- The end stop of a slide-in prefilter bay on a fan filter unit's roof. It also ties the two side rails together at the back.
- Datum: roof surface z = 0; outer back face d = 0, d toward the bay; mid-width y = 0.
- Panel: 454 mm wide and 25 mm thick, underside at z = 14, pushed in by hand until it stops here. It must also be held down.
- Side rails: 1 mm sheet, outer faces at y = ±229.5, ends flush with d = 0. Their lips, at z = 40 to 41, reach 20 mm inward from those faces, and their feet 12 mm. Each has a 3.4 mm hole at d = 8, z = 8.
- Runners under the panel's sides end at d = 20.
- Roof: 3.4 mm holes at d = 7, y = 0, ±135.
- The bay is wiped with isopropyl alcohol, and hands reach into it.
- One per unit, 2,000 a year.

The panel needs a wall to stop against and a lip over its back edge, and the side rails need a link that the panel can pass over. I fold all of it from one piece of 1 mm 304, which alcohol doesn't harm.

The middle is a C: a web 41 mm high, a 20 mm lip above and a 12 mm foot riveted to the roof. The lip's underside is at 40 mm, 1 mm above the panel. Lip and foot are 418.4 mm long, so they end 0.3 mm short of the side rails' lips.

The web runs on beyond them to 456.4 mm and closes the corners to within 0.3 mm of the side rails' upright walls. Low slots stay open there: 1.5 mm under the rails' lips and over their feet, and 2.5 mm over the roof beside the feet.

At each end, a tab turns inward along the side rail and takes one rivet. It is 11 mm high and tops out at 13.5 mm, so the panel slides over it with 0.5 mm to spare. It reaches 16 mm in and leaves 4 mm to the runner. Reliefs separate the tabs from the web above.

The edges are brushed for the hands.

The part in build123d (millimetres):

```python
"""Back rail."""

from build123d import *

T = 1
RELIEF = 2.5
GAP = 0.3
RIVET_HOLE = 3.4
LENGTH = 1175
BAY_L, BAY_W, RAIL_H, RAIL_LIP, RAIL_FOOT = 459, 408, 41, 20, 12
BETWEEN_LIPS = BAY_L - 2 * (RAIL_LIP + GAP)
RUNNER_H = 14
RAIL_RIVETS = (-135, 0, 135)
RAIL_RIVET_IN = 7
TAB_W, TAB_H, TAB_RIVET_Y = 16, 11, 196  # the tabs end below the runners' top, so that the panel slides over them
TAB_RIVET_Z = RELIEF + TAB_H / 2
BASE, HANG = (Align.CENTER, Align.CENTER, Align.MIN), (Align.CENTER, Align.CENTER, Align.MAX)


def folded(plane, corners, t=T, radius=None):
    """Section of a sheet with square bends, through its outside corners, anticlockwise."""
    outer, radius = [Vector(c) for c in corners], radius or 2 * t
    inward = [Vector(0, 0, t).cross((b - a).normalized()) for a, b in zip(outer, outer[1:])]
    inner = [c + before + after for c, before, after in zip(outer, [Vector(), *inward], [*inward, Vector()])]
    with BuildSketch(plane) as section:
        Polygon(*outer, *inner[::-1], align=None)
        for bends, r in ((inner[1:-1], radius - t), (outer[1:-1], radius)):
            fillet([section.vertices().sort_by_distance(c)[0] for c in bends], r)
    return section.sketch


def holes(plane, points, d=RIVET_HOLE):
    """Holes square to a plane, through every wall."""
    with BuildPart(plane) as tool:
        with Locations(*points):
            Cylinder(d / 2, LENGTH)
    return tool.part


def rail_section():
    return folded(Plane.XZ, [(RAIL_LIP, RAIL_H), (0, RAIL_H), (0, 0), (RAIL_FOOT, 0)])


half = BAY_L / 2 - T
with BuildPart() as p:
    extrude(rail_section(), BETWEEN_LIPS / 2, both=True)
    tabs = folded(Plane.XY.offset(RELIEF), [(TAB_W, half), (0, half), (0, -half), (TAB_W, -half)])
    extrude(tabs, TAB_H, dir=(0, 0, 1))
    with Locations((T / 2, 0, RELIEF)):  # the web runs on to the side rails, with a relief over each tab
        Box(T, 2 * (half - RELIEF), RAIL_H - 2 * RELIEF, align=BASE)
    with Locations((T / 2, 0, RAIL_H - RELIEF)):
        Box(T, 2 * (half - GAP), RAIL_H - RELIEF - RUNNER_H - T, align=HANG)
    add(holes(Plane.XZ, [(BAY_W / 2 - TAB_RIVET_Y, TAB_RIVET_Z)]), mode=Mode.SUBTRACT)
    with Locations(*[(RAIL_RIVET_IN, y) for y in RAIL_RIVETS]):
        Hole(RIVET_HOLE / 2, T)

result = p.part
```
